- A prop between the plastic nose cover of a hospital vehicle and a steel tab below it. It carries the cover's front corner and lets it be screwed down from underneath.
- Above: the inner face of a 4 mm ABS cover, falling forward at 15.5°. On the post's axis it is 117.8 mm above the tab.
- Below: a flat 2 mm tab, 45 mm wide, with a 6.6 mm hole on the same axis for an M5 × 10 screw.
- The outside of the cover must show no fastener.
- Loads: 90 N down when a button is struck; up to 150 N of pull if somebody lifts the vehicle's nose by its cover.
- The screw is undone at every service.
- Yearly need: 480.

No fastener may show outside, so the post is bonded to the cover. Making it of ABS too lets one solvent cement join both and keeps their growth with heat equal.

The shape is then a square bar, 25 × 25 mm, sawn straight at the foot and at 15.5° at the top. At 480 a year a mould would save little over two saw cuts. The slanted face offers about 650 mm² of bond, so a pull of 150 N is only 0.23 MPa.

A thread cut in ABS would wear out with repeated service. The foot therefore has a hole 6 mm wide and 12 mm deep for an M5 heat-set brass insert, with room above the insert for the screw's tip and melted plastic. Around the hole 9.5 mm of wall remains, enough to take the insert's heat without bulging.

CAD program (CadQuery, mm):

```python
"""Cover post."""

import math
import cadquery as cq

HOOD_Z1 = 308
WALL = 4
SLOPE = 15.5
BROW_Y = 592
COVER_POST_AT, COVER_POST_W, COVER_POST_Z = (140, 740), 25, 145  # bonded inside each nose and screwed from below
INSERT_HOLE = (6, 12)  # drilled for an M5 heat-set insert


def tan(angle):
    return math.tan(math.radians(angle))


def top_z(y, inset=0):
    return HOOD_Z1 - (y - BROW_Y) * tan(SLOPE) - inset / math.cos(math.radians(SLOPE))


half, y, (d, depth) = COVER_POST_W / 2, COVER_POST_AT[1], INSERT_HOLE
side = [(-half, 0), (half, 0), *[(way * half, top_z(y + way * half, WALL) - COVER_POST_Z) for way in (1, -1)]]
post = cq.Workplane("YZ").polyline(side).close().extrude(half, both=True)
hole = (
    cq.Workplane("XZ")
    .polyline([(0, 0), (d / 2, 0), (d / 2, depth), (0, depth + 0.3 * d)])
    .close()
    .revolve(360, (0, 0), (0, 1))
)

result = post.cut(hole)
```
